- Hangs the front of a lift's platform on the top ends of the scissor's arms; 40 a year, left and right.
- Datum: the pivot's axis.
- Above: an aluminium plate, 4.76 thick, underside 21.9 over the axis. It can be drilled to suit, and is reached from above.
- On the axis: a 16 mm journal, in a flanged bush of 18 outside and 12 long, with a flange 1 thick.
- Along the axis there are 17.3 between the faces on either side of the block. The bush's flange takes part of that, and the block must swing freely.
- Load: at most 55 N a side from platform, cameras and payload.
- Open air, rain.

The load is small, so available stock and room decide the shape. The block is a 36 mm length sawn from 38.1 × 15.9 mm flat bar of 6061. With the bush's 1 mm flange it fills 16.9 of the 17.3 mm and leaves 0.4 mm of play.

The bar's 38.1 mm becomes the height: 21.9 mm from the axis up to the plate and 16.2 mm below it, which leaves 7.2 mm under the bush's seat. The seat is reamed to 18 mm and chamfered on both sides for pressing in.

Two M5 threads in the top edge, 11 mm either side of the axis, take screws from above through the plate. They are 10 mm deep, and their drilled ends stay 4.3 mm from the bush's seat. The block is symmetrical, so one part serves both sides.

The part in build123d (millimetres):

```python
"""Pivot block. About its pivot; its face at +y hangs under the platform."""

import math
from build123d import *

SHEET = 1.9
STOUT = 2.66
PITCH = {3: 0.5, 4: 0.7, 5: 0.8, 6: 1, 8: 1.25}
DECK_Z = 396
RAIL_H = 18
MOUNT_Z = DECK_Z + RAIL_H
ARM_L = 380
ARM_T = 15.875
STAGES = 4
ARM_ANGLE = 25.3
RISE = ARM_L * math.sin(math.radians(ARM_ANGLE))
BUSH_D = 18
BUSH_LEAD = 1
TRACK_H = 40
FOOT_H = 57.15
FOOT_TOP = MOUNT_Z + FOOT_H
PIVOT_Z = FOOT_TOP + STOUT + TRACK_H / 2
TOP_Z = PIVOT_Z + STAGES * RISE
PLATFORM_Z = TOP_Z + TRACK_H / 2 + SHEET
BLOCK_W, BLOCK_STOCK, BLOCK_SCREW, BLOCK_TAP = 36, 38.1, 11, 10
BLOCK_H = PLATFORM_Z - TOP_Z
Y = Vector(0, 1, 0)
SIDES = (1, -1)


def outline(*points):
    """A polygon; a third number rounds that corner."""
    with BuildSketch() as sketch:
        with BuildLine():
            Polyline(*[p[:2] for p in points], close=True)
        make_face()
        for p in points:
            if len(p) > 2:
                fillet(sketch.vertices().sort_by_distance((p[0], p[1], 0))[0], p[2])
    face = sketch.face()
    return face if face.normal_at().Z > 0 else -face


def both(*half):
    """The points of one half, and their mirror images on the way back."""
    return [*half, *[(-p[0], *p[1:]) for p in reversed(half)]]


with BuildPart() as block:
    extrude(outline(*both((BLOCK_W / 2, BLOCK_H - BLOCK_STOCK), (BLOCK_W / 2, BLOCK_H))), ARM_T)
    Hole(BUSH_D / 2)
    chamfer(block.edges().filter_by(GeomType.CIRCLE), BUSH_LEAD)
    with Locations(*[Plane((s * BLOCK_SCREW, BLOCK_H, ARM_T / 2), z_dir=Y) for s in SIDES]):
        Hole(5 / 2, BLOCK_TAP)
        Hole((5 - PITCH[5]) / 2, BLOCK_TAP + 2)

result = block.part
```
